This seal keeps splashed water out of a motor's terminal box. It lies between the frame and a plastic cover. Datum: the middle of the box, x across the motor, y along it.

The frame has a flat deck 66 mm above the shaft axis. The motor's round barrel, 85 mm in radius, bulges up through its middle, so the cover's front and rear edges cross a hump 19 mm high.

The cover is 138 × 164 mm with 2.5 mm walls, shaped to the same surface. L-shaped corner feet, 9 mm along each edge, hold the rest 1.5 mm above the frame. M5 screws pass at x ±62.5, y ±75.5, outside walls at x ±57, y ±70 that also press on the seal. A cable grommet on the barrel reaches y −75.5.

It stands in open sheds, up to 40 °C, on a warm motor, and is sometimes opened. 5,000 a year.

A flat gasket would have to climb the barrel, with a kink of about 39° where deck and barrel meet, and could leak there. This one is moulded to the frame's own surface, 2 mm thick everywhere, so it lies in place before the cover goes on.

The cover's feet stop at 1.5 mm, which squeezes the rubber by a quarter however hard the screws are turned.

Outside, it measures 137.6 × 163.6 mm, just within the cover's edge. The long sides are 9.8 mm wide. The front and rear strips are only 5.8 mm, which leaves 0.5 mm to the grommet.

Each corner is notched for the cover's foot and screw. A pad inside each notch carries the seal round it, 4.5 mm wide, and gives the cover's inner wall rubber to press on. The screws thus stay outside the sealed room.

EPDM stands weather and the motor's warmth, and keeps its spring when the box is opened again. Compression moulding suits a single thickness at this volume.

The model, in OpenSCAD:

```openscad
// Gasket.

$fn = 96;

FRAME_R = 85;
COVER_W = 138;
COVER_L = 164;
DECK_Y = 66;
GASKET_T = 2;
COVER_FOOT = 9;
COVER_SCREWS = [125, 151];
eps = 0.01;

module rounded_rectangle(w, l, r) {
    offset(r) square([w - 2 * r, l - 2 * r], center = true);
}

// Places its children at the corners of a w by l rectangle.
module corners(w, l) {
    for (x = [-w / 2, w / 2], y = [-l / 2, l / 2])
        translate([x, y]) children();
}

// Section of all that lies under the frame's deck and barrel, raised by lift; the deck is y = 0.
module saddle(lift) {
    translate([0, -DECK_Y]) {
        circle(FRAME_R + lift, $fn = 360);
        square([400, 2 * (DECK_Y + lift)], center = true);
    }
}

module outline() {
    difference() {
        union() {
            difference() {
                rounded_rectangle(COVER_W - 0.4, COVER_L - 0.4, 5.8);
                rounded_rectangle(COVER_W - 20, COVER_L - 12, 8);
            }
            // pads under the screws' wells
            corners(COVER_SCREWS[0] - 3, COVER_SCREWS[1] - 3)
                square(12, center = true);
        }
        // notches for the cover's feet and screws
        corners(COVER_W, COVER_L)
            rounded_rectangle(2 * COVER_FOOT + 1, 2 * COVER_FOOT + 1, 3);
    }
}

module gasket() {
    intersection() {
        translate([0, 0, -eps]) linear_extrude(30 + eps) outline();
        rotate([90, 0, 0])
            linear_extrude(400, center = true)
                difference() {
                    saddle(GASKET_T);
                    saddle(0);
                }
    }
}

gasket();
```
